Inside each free-running plastic wheel of a tracked robot, two ball bearings share one fixed axle. When the wheel's nut is tightened, this part keeps the inner rings apart so that the balls are not squeezed.

- Wheel: 80 mm wide. Bearings are 12 wide, each 1 mm below its face.
- Inner rings: bore 20, outside Ø27.
- Axle: Ø19.98, with a 0.5 mm chamfer at its leading edge. It is pushed in last, when this part already lies loose between the bearings.
- The wheel's bore round it is Ø27 and turns, while this part stands still. They must never rub.
- The nut, M16 at 60 N m, clamps with about 19 kN.
- 900 a year.

The gap between the inner rings is 80 - 2 × 13 = 54 mm, and that length is held to 0.05 mm. The rest is a balance of clearances in a narrow space.

With an outside of 25 and a bore of 21, the tube can sit 0.5 mm off the axle's centre and still stay 0.5 mm clear of the turning wheel. Before the axle is in, it drops by 1 mm and partly blocks the way. A 0.3 mm chamfer inside each end lets the axle's own chamfer slip under and lift it.

At the chamfered ends 124 mm² are left, so 19 kN gives about 150 MPa, and mild steel is enough. I cut it from precision tube and face both ends on the lathe, square, so that the rings do not tilt. It is zinc-plated.

The part in build123d (millimetres):

```python
"""Bearing spacer."""

from build123d import *

WHEEL_W = 80
WHEEL_BEARING = (20, 42, 12)  # bore, outside, width
BEARING_SUNK = 1
SPACER_D, SPACER_BORE = 25, 21
SPACER_MOUTH = 0.3  # lead-in by which the journal lifts the loose spacer
SPACER_L = WHEEL_W - 2 * (BEARING_SUNK + WHEEL_BEARING[2])


def ring(bore, outside, width):
    with BuildPart() as piece:
        with BuildSketch():
            Circle(outside / 2)
            Circle(bore / 2, mode=Mode.SUBTRACT)
        extrude(amount=width)
    return piece.part


with BuildPart() as spacer:
    add(ring(SPACER_BORE, SPACER_D, SPACER_L))
    chamfer(spacer.edges().filter_by(GeomType.CIRCLE).group_by(SortBy.RADIUS)[0], SPACER_MOUTH)

result = spacer.part
```
